Wet lay-flat hose runs between two rollers, one over the other, on its way to a winder. This is the body of such a roller. It turns on a fixed axle through a bearing cap at each end.

- The axles are 44 mm apart at rest. The upper one is free to rise.
- The hose is 6 to 8 mm thick and 314 to 393 mm wide, and should always lift the upper roller.
- The stands' inner faces are 512 mm apart. Leave 2 mm free at each end.
- Each cap has a rim 1.5 mm thick outside the body, and a spigot 36.7 mm across and 14 long that is pressed in.
- Hose pull can load a roller with 1.2 kN, spread over the hose's width.
- Sand and dirty water run over it.

The yearly number is 160.

With axles 44 apart and hose at least 6 thick, the body must be more than 38 mm across to touch it always. Polished 304 tube of 40 x 2 is stock, leaves a gap of 4 mm at rest, and needs neither paint nor plating where sand would scour it off.

The length is 512 less twice 2 for play and twice 1.5 for the caps' rims, so 505 mm.

The narrowest hose bends it most: 600 N at each end gives 104 N m in the middle. The tube's section modulus is 2,160 mm³, so the stress is 48 MPa, and a 2 mm wall is enough.

Tube bores aren't accurate enough for a press fit. After cutting to length, each end is faced and bored to 36.6 for 15 mm, which gives the cap's spigot 0.1 mm of grip and 1 mm of room behind it. A small chamfer leads the cap in.

The model, in CadQuery:

```python
"""Pinch roller."""

import cadquery as cq

ROLLER_D, ROLLER_WALL, CAP_L, CAP_RIM, ROLLER_GAP = 40, 2, 14, 1.5, 2
PAIR_SPAN = 256
LEAD_SPANS = (237, 183)
LINK_T = 4
BLOCK_T = 10

ROLLER_BORE = ROLLER_D - 2 * ROLLER_WALL
CAP_SEAT = ROLLER_BORE + 0.6
ROLLERS = {"pair": (PAIR_SPAN, BLOCK_T), "upper": (LEAD_SPANS[0], LINK_T), "lower": (LEAD_SPANS[1], LINK_T)}  # half span, and thickness of the mount


def tube_length(which):
    return 2 * (ROLLERS[which][0] - ROLLER_GAP - CAP_RIM)


which = "pair"

tube = (
    cq.Workplane("XY")
    .circle(ROLLER_D / 2)
    .circle(ROLLER_BORE / 2)
    .extrude(tube_length(which))
    # cap seats, one in each end
    .faces("<Z").workplane().hole(CAP_SEAT, CAP_L + 1)
    .faces(">Z").workplane().hole(CAP_SEAT, CAP_L + 1)
    # lead-in chamfers at the mouths of the seats
    .faces("<Z or >Z").edges(cq.selectors.RadiusNthSelector(0)).chamfer(0.4)
)

result = tube
```
